Needed: the cross members on which a lift-out goods bin stands inside a mobile sales cart, 100 a year (two a cart).

Datum: floor under the wheel axis, on the cart's centre line; x to the rear, y across, z up.

- The bin's flat floor rests at z = 340. It holds 20 kg; allow 600 N with shocks, all on one member at worst.
- Members are centred at x = 227.5 and x = 410. Each spans between aluminium frame tubes whose inner faces are at y = ±210.
- From the front member two 25 mm square aluminium stubs reach 110 mm forward at y = ±170, their tops also at z = 340. Each may carry 150 N at its tip.
- Cables run below, up to z = 300.
- Dry interior; the frame is coated after it is joined.

This is a short beam with a flat top, so I take 25 × 25 × 2 square tube in 6061-T6, sawn to 420 mm to fit between the frame's inner faces. It welds to its aluminium neighbours, and its underside at z = 315 stays 15 mm above the cables.

Taken as simply supported with the whole load in the middle, it sees 600 N × 420 / 4 = 63 N m. Over 1,268 mm³, with the corners rounded by 2 mm, that is 50 MPa. The welded ends lower this.

A closed section also suits the front position, where each stub twists the beam with 150 N × 122.5 mm = 18.4 N m. That adds only about 9 MPa of shear; an open angle would twist far more.

Welding closes both ends, so one 3.4 mm hole in the lower wall lets the hot air out. It sits 40 mm from an end, away from the greatest bending. Both positions take the same piece.

CAD program (FreeCAD, mm):

```python
"""Bearer, drawn along z from its end at y = -210 in the cart. There its z runs across, along the cart's +y, and its x points up, so the hole in its -x face looks down."""

import FreeCAD as App
import Part
from FreeCAD import Vector

TUBE = 25
TUBE_WALL = 2
SIDE_Y = 222.5
CLEAR = {3: 3.4, 4: 4.5, 5: 5.5, 6: 6.6, 8: 9}  # clearance holes
CROSS_HALF = SIDE_Y - TUBE / 2
TUBE_R = 2

length = 2 * CROSS_HALF
inside = TUBE - 2 * TUBE_WALL

outer = Part.makeBox(TUBE, TUBE, length, Vector(-TUBE / 2, -TUBE / 2, 0))
corners = [e for e in outer.Edges if abs(e.CenterOfMass.z - length / 2) < 0.001]
outer = outer.makeFillet(TUBE_R, corners)
inner = Part.makeBox(inside, inside, length, Vector(-inside / 2, -inside / 2, 0))
hole = Part.makeCylinder(CLEAR[3] / 2, TUBE_WALL, Vector(-TUBE / 2, 0, 40), Vector(1, 0, 0))

result = outer.cut(inner).cut(hole)
Part.show(result)
```
